The stator core of an eight-pole servo motor is a stack of thin sheets, shrunk into an aluminium housing. Some of the sheets form pockets for pins that stop the core from turning. Design that sheet.

- Twelve teeth, at 0° and every 30°. Each gets 59 turns of 1.06 mm wire, laid by a 3 mm needle that works from the bore.
- Rotor: 68.86 mm diameter, up to 3,800 rpm.
- Housing bore: 130 mm, with 0.1 mm of shrink.
- Pin: 4 mm diameter, radial, at 270°. It reaches 2.25 mm inside the housing bore and pushes sideways with up to 620 N.
- Insulator pegs: 2.8 mm, on a 118 mm circle at 60°, 120°, 240° and 300°.
- Winding temperature: 130 °C.
- Quantity: 96,000 a year.

At 3,800 rpm the field alternates at 3,800 / 60 × 4 = 253 Hz, so eddy currents matter. The sheet is 0.35 mm M270-35A, and 96,000 a year call for a progressive die.

The 70 mm bore leaves a gap of 0.57 mm to the rotor. Teeth are 10 mm wide with parallel sides. The slot openings are 4 mm, half a millimetre more than the needle on each side. The outside is 130.1 mm, which gives the shrink.

The notch is 4 mm wide and ends at 62.5 mm radius, 0.25 mm beyond the pin's tip, so the pin never bottoms. Averaged over the pin's width, the load on its flank is 620 / (4 × 2.25) = 69 N/mm²; a round pin touches the flat flank along a line, and beds in a little. The notch lies behind a tooth, where the steel is deepest; the 6 mm yoke behind the slots stays whole. The four 3 mm peg holes lie behind teeth for the same reason.

The part in CadQuery (millimetres):

```python
"""Notched lamination."""

from math import cos, radians, sin
import cadquery as cq

DOWEL_D = 4
SLOTS = 12
LAMINATION_T = 0.35
STATOR_D, STATOR_BORE, SHRINK = 130, 70, 0.1
PIN_NOTCH_DEPTH = 2.5
SLOT_PITCH = 360 / SLOTS
TOOTH_W, SLOT_TOP, SLOT_BOTTOM, SLOT_OPENING, TIP_R = 10, 38, 57, 4, 36.5  # the opening passes a winding needle of 3
PEG_CIRCLE = 118
PEG_ANGLES = (60, 120, 240, 300)
PEG_HOLE = 3
SLOT_CORNER_R = 1


def polar(r, angle):
    return r * cos(radians(angle)), r * sin(radians(angle))


def slot_corners():
    """A slot about the x axis, between two parallel-sided teeth; it begins at the back of the tooth tips."""
    a = radians(SLOT_PITCH / 2)

    def beside_tooth(u, v):
        return u * cos(a) + v * sin(a), v * cos(a) - u * sin(a)

    side = TOOTH_W / 2
    half = [(TIP_R, -SLOT_OPENING / 2), beside_tooth(SLOT_TOP, side), beside_tooth(SLOT_BOTTOM, side)]
    return [*half, (SLOT_BOTTOM / cos(a), 0), *[(x, -y) for x, y in half[::-1]]]


def open_slot_corners():
    """The slot with its opening, which runs out into the bore."""
    return [(STATOR_BORE / 2 - 2, -SLOT_OPENING / 2), *slot_corners(), (STATOR_BORE / 2 - 2, SLOT_OPENING / 2)]


def make_lamination():
    corners = open_slot_corners()
    profile = (
        cq.Sketch()
        .polygon([*corners, corners[0]])
        .vertices(cq.selectors.BoxSelector((TIP_R + 1, -STATOR_D, -1), (STATOR_D, STATOR_D, 1)))
        .fillet(SLOT_CORNER_R)
        .reset()
    )
    slot = cq.Workplane("XY").placeSketch(profile).extrude(LAMINATION_T)

    lamination = (
        cq.Workplane("XY")
        .circle((STATOR_D + SHRINK) / 2)
        .circle(STATOR_BORE / 2)
        .pushPoints([polar(PEG_CIRCLE / 2, angle) for angle in PEG_ANGLES])
        .circle(PEG_HOLE / 2)
        .extrude(LAMINATION_T)
    )
    for i in range(SLOTS):
        lamination = lamination.cut(slot.rotate((0, 0, 0), (0, 0, 1), (i + 0.5) * SLOT_PITCH))
    return lamination


def make_notched_lamination():
    """A run of these leaves a pocket in the core for a pin."""
    notch = (
        cq.Workplane("XY", origin=(0, -STATOR_D / 2, 0))
        .box(DOWEL_D, 2 * PIN_NOTCH_DEPTH, LAMINATION_T, centered=(True, True, False))
        .edges("|Z")
        .fillet(0.3)
    )
    return make_lamination().cut(notch)


result = make_notched_lamination()
```
